- Carries a small mitre gear at one end and a strain-wave cam at the other, inside a robot's wrist.
- Datum: the point where the gears' axes cross, measured along the shaft.
- Mitre gear: 6 mm bore, hub end at 17, M3 set screw at 13. The other gear's space ends at 6.
- Bearings: two 6 x 12 x 4, at 17 to 21 and 33 to 37, fixed in a housing.
- Cam: 6 mm bore with a flat, from 44 to 50. It is fitted last, from the front, and must be held axially.
- The gear mesh needs the shaft located in both directions.
- Torque about 0.23 N m at peak, reversing, at up to 6,100 rpm, in grease.
- Make 1,500 a year.

At 0.23 N m a 6 mm shaft is stressed to about 5 MPa in torsion, so the bores of the gear, bearings and cam set the diameter. I turn it from C45 bar, 43.8 mm long.

Location comes from two faces. A 7.9 mm collar from 37 to 44 bears on the front bearing's inner ring, and the gear's hub bears on the rear one at 17. The shaft then cannot move either way, and the mesh keeps its setting.

The journal is 6.005 mm for a light press. Behind it the gear's seat drops to 5.99, so the gear slides on, with a flat for its set screw.

At the front the cam sits on 5.98 mm against the collar, with a flat to drive it. The end is tapped M3 and stops at 49.8, 0.2 mm inside the cam, so that a screw and washer clamp the cam and not the shaft.

CAD program (build123d, mm):

```python
"""Pinion shaft."""

import math
from collections import namedtuple
from functools import partial
from build123d import *

STOCK = 1
LEAD_IN = 0.5
PLAY = 0.04
SLIP = 0.01
PITCH = {2: 0.4, 2.5: 0.45, 3: 0.5, 4: 0.7, 5: 0.8, 6: 1, 8: 1.25}
FLAT = 0.5  # depth of both flats
Cord = namedtuple("Cord", "d width depth at")
THIN_CORD = Cord(1, 1.3, 0.75, 1.5)
Reducer = namedtuple("Reducer", "outer ring length inner bore outer_circle inner_circle screws thread cam sunk cord seal")
SIZE_11 = Reducer(50, 8, 16.5, 38, 28.5, 45, 33.5, 8, 2, 6, 3.5, THIN_CORD, 39)  # a slim housing, made to order round the gear set of 27.9 pitch diameter
Bearing = namedtuple("Bearing", "name bore outer width")
B6001, B696, B684, MR126 = Bearing("6001", 12, 28, 8), Bearing("696", 6, 15, 5), Bearing("684", 4, 9, 4), Bearing("MR126", 6, 12, 4)
Fork = namedtuple("Fork", "hub face cheek floor seat rim wall")
WRIST_FORK = Fork(28.5, 29.5, 30, 34.4, 35, 43, 3.2)
Cap = namedtuple("Cap", "reducer bearing nose fork flange flange_d")
WRIST_CAP = Cap(SIZE_11, B696, B684, WRIST_FORK, 2, 39)
JOURNAL_FIT = {B6001: 0.01, B696: 0.008, MR126: 0.005}  # m5
CAM_SEATS = {B6001: (8, 15.5), B696: (6, 8.5)}  # the cam's bore; the second size is not used on this shaft, whose collar is GEAR_COLLAR
HAND_SEAT = 37
GEAR_BACK = 17
GEAR_NOSE = 6
GEAR_COLLAR = 7.9
GEAR_SCREW = 13


def lean(height, degrees):
    return height * math.tan(math.radians(degrees))


def polar(radius, degrees):
    return radius * math.cos(math.radians(degrees)), radius * math.sin(math.radians(degrees))


def spots(plane, points, height=0):
    """The plane, moved to each of the points on it."""
    return [Plane(plane.from_local_coords((x, y, height)), plane.x_dir, plane.z_dir) for x, y in points]


def facing(origin, out, along=None):
    return Plane(origin, along or ((0, 1, 0) if abs(out[0]) == 1 else (1, 0, 0)), out)


def hull(circles, grow=0):
    """Arcs and tangents anticlockwise round circles (x, y, radius); a negative radius is a hollow."""
    rounds = [(Vector(x, y), r + grow) for x, y, r in circles]
    pairs = list(zip(rounds, rounds[1:] + rounds[:1]))
    normals = [math.degrees(math.atan2((b - a).Y, (b - a).X) - math.acos((ra - rb) / (b - a).length)) for (a, ra), (b, rb) in pairs]
    edges = []
    for k, ((a, ra), (b, rb)) in enumerate(pairs):
        start, end = normals[k - 1], normals[k]
        turn = (end - start) % 360 if ra > 0 else -((start - end) % 360)
        edges.append(Edge.make_three_point_arc(*(a + polar(ra, start + turn * t) for t in (0, 0.5, 1))))
        edges.append(Edge.make_line(a + polar(ra, end), b + polar(rb, end)))
    return Wire(edges)


def cornered(corners, grow=0):
    """An anticlockwise polygon with rounded corners (x, y, radius)."""
    points, circles = [Vector(x, y) for x, y, _ in corners], []
    for k, point in enumerate(points):
        into, onward = (point - points[k - 1]).normalized(), (points[(k + 1) % len(points)] - point).normalized()
        bend = math.copysign(1, into.cross(onward).Z)
        radius = bend * max(corners[k][2] + bend * grow, 0.8)
        centre = point + (into + onward).cross(Vector(0, 0, 1)) * ((grow - radius) / (1 + into.dot(onward)))
        circles.append((centre.X, centre.Y, radius))
    return hull(circles)


def oblong(x0, x1, y0, y1, radius):
    return partial(cornered, [(x0, y0, radius), (x1, y0, radius), (x1, y1, radius), (x0, y1, radius)])


def slab(outline, low, high, grow=0, plane=Plane.XZ):
    return Solid.extrude(Face(outline(grow).moved(plane.offset(low).location)), plane.z_dir * (high - low))


def rod(plane, diameter, low, high, draft=0):
    """A round that has its diameter at high, and grows by the draft toward low."""
    if draft:
        return Solid.make_cone(diameter / 2 + lean(high - low, draft), diameter / 2, high - low, plane.offset(low))
    return Solid.make_cylinder(diameter / 2, high - low, plane.offset(low))


def remove(*solids):
    for solid in solids:
        add(solid, mode=Mode.SUBTRACT)


Cut = namedtuple("Cut", "kind plane d depth over size", defaults=(0, 0, None))


def field(plane, length, width, cutter, depth=0, over=STOCK):
    return [Cut("field", plane, cutter, depth, over, (length, width))]


def tapped(plane, points, thread, depth, over=0, pitch=None):
    return [Cut("tap", p, thread, depth, over, pitch or PITCH[thread]) for p in spots(plane, points)]


def pilot_hole(cut):
    """Diameter and full depth of the drilled hole."""
    if cut.kind == "tap":
        return round(cut.d - cut.size, 2), cut.depth + 2 * cut.size
    return (round(cut.d - 0.2, 1), cut.depth + 1) if cut.kind == "ream" else (cut.d, cut.depth)


def chips(cut):
    """What a feature takes away."""
    top, r = cut.over + 0.3, cut.d / 2
    if cut.kind in ("face", "field"):
        x, y = cut.size[0] / 2, cut.size[1] / 2
        return slab(oblong(-x, x, -y, y, r or 1), -cut.depth, top, plane=cut.plane)
    if cut.kind == "pocket":
        return rod(cut.plane, cut.d, -cut.depth, top)
    if cut.kind == "back":
        return rod(cut.plane, cut.d, -cut.depth, 0)
    if cut.kind == "spigot":
        half = [(r, top), (r + 8, top), (r + 8, -cut.depth), (r, -cut.depth)]
    elif cut.kind == "seat":
        half = [(0, top), (r + LEAD_IN, top), (r + LEAD_IN, 0), (r, -LEAD_IN), (r, -cut.depth), (0, -cut.depth)]
    else:
        d, deep = pilot_hole(cut)
        half = [(0, top), (r, top), (r, -cut.depth)] + [(d / 2, -cut.depth), (d / 2, -deep)] * (cut.kind != "drill") + [(0, -deep - lean(d / 2, 20))]
    section = Face(Wire.make_polygon([cut.plane.from_local_coords((x, 0, z)) for x, z in half]))
    return Solid.revolve(section, 360, Axis(cut.plane.origin, cut.plane.z_dir))


def machine(cuts):
    holes = [chips(cut) for cut in cuts if cut.kind in ("tap", "ream")]
    remove(*(chips(cut) for cut in cuts if cut.kind not in ("tap", "ream", "drill")))
    remove(*filter(None, ([chips(cut) for cut in cuts if cut.kind == "drill"], holes)))


Turned = namedtuple("Turned", "start outside inside edge mouths", defaults=((), 0.3, (0, 0)))  # steps (diameter, up to z); radii at the bore's ends


def stepped(start, steps, edge, inside=False):
    """Points (radius, z) along turned steps, every outer corner chamfered."""
    way, points = -1 if inside else 1, []
    for k, (diameter, end) in enumerate(steps):
        r, begin = diameter / 2, steps[k - 1][1] if k else start
        proud = [r and (not 0 <= n < len(steps) or way * (diameter - steps[n][0]) > 2 * edge) for n in (k - 1, k + 1)]
        points += [(r - way * edge, begin), (r, begin + edge)] if proud[0] else [(r, begin)]
        points += [(r, end - edge), (r - way * edge, end)] if proud[1] else [(r, end - 0.5 * (k + 1 < len(steps) and abs(diameter - steps[k + 1][0]) < 0.1))]
    return points


def half_section(shape):
    inside = stepped(shape.start, shape.inside, shape.edge, True) or [(0, shape.start), (0, shape.outside[-1][1])]
    if shape.mouths[0]:
        inside[:2] = [(inside[1][0], inside[0][1])]
    if shape.mouths[1]:
        inside[-2:] = [(inside[-2][0], inside[-1][1])]
    section = upright(stepped(shape.start, shape.outside, shape.edge) + inside[::-1])
    for (r, z), radius in zip((inside[0], inside[-1]), shape.mouths):
        if radius:
            section = section.fillet_2d(radius, section.vertices().sort_by_distance((r, 0, z))[:1])
    return section


def upright(points):
    """A sketch of points (radius, z), to be revolved about z."""
    return Face(Wire.make_polygon([(r, 0, z) for r, z in points]))


def level(z, way=1):
    return facing((0, 0, z), (0, 0, way))


CENTRE = [(0, 0)]


def shaft_flat(diameter, start, end):
    return field(facing((diameter / 2 - FLAT, 0, (start + end) / 2), (1, 0, 0)), diameter + 10, end - start, 4, over=FLAT)


HAND_CAM = HAND_SEAT + SIZE_11.length - SIZE_11.sunk  # front of the cam
GEAR_FLAT = shaft_flat(MR126.bore, GEAR_NOSE - 1, GEAR_SCREW + 2.5)
GEAR_JOURNAL = [(MR126.bore - SLIP, GEAR_BACK), (MR126.bore + JOURNAL_FIT[MR126], HAND_SEAT)]


def pinion_shaft_shape():
    cam, end = CAM_SEATS[WRIST_CAP.bearing][0], HAND_CAM - 0.2
    steps = [*GEAR_JOURNAL, (GEAR_COLLAR, HAND_CAM - SIZE_11.cam), (cam - PLAY / 2, end)]
    return Turned(GEAR_NOSE, steps), GEAR_FLAT + shaft_flat(cam, HAND_CAM - SIZE_11.cam + 1, end + 1) + tapped(level(end), CENTRE, 3, 7)


def turning(shape, cuts):
    with BuildPart() as piece:
        revolve(half_section(shape), Axis.Z)
        machine(cuts)
    return piece.part


result = turning(*pinion_shaft_shape())
```
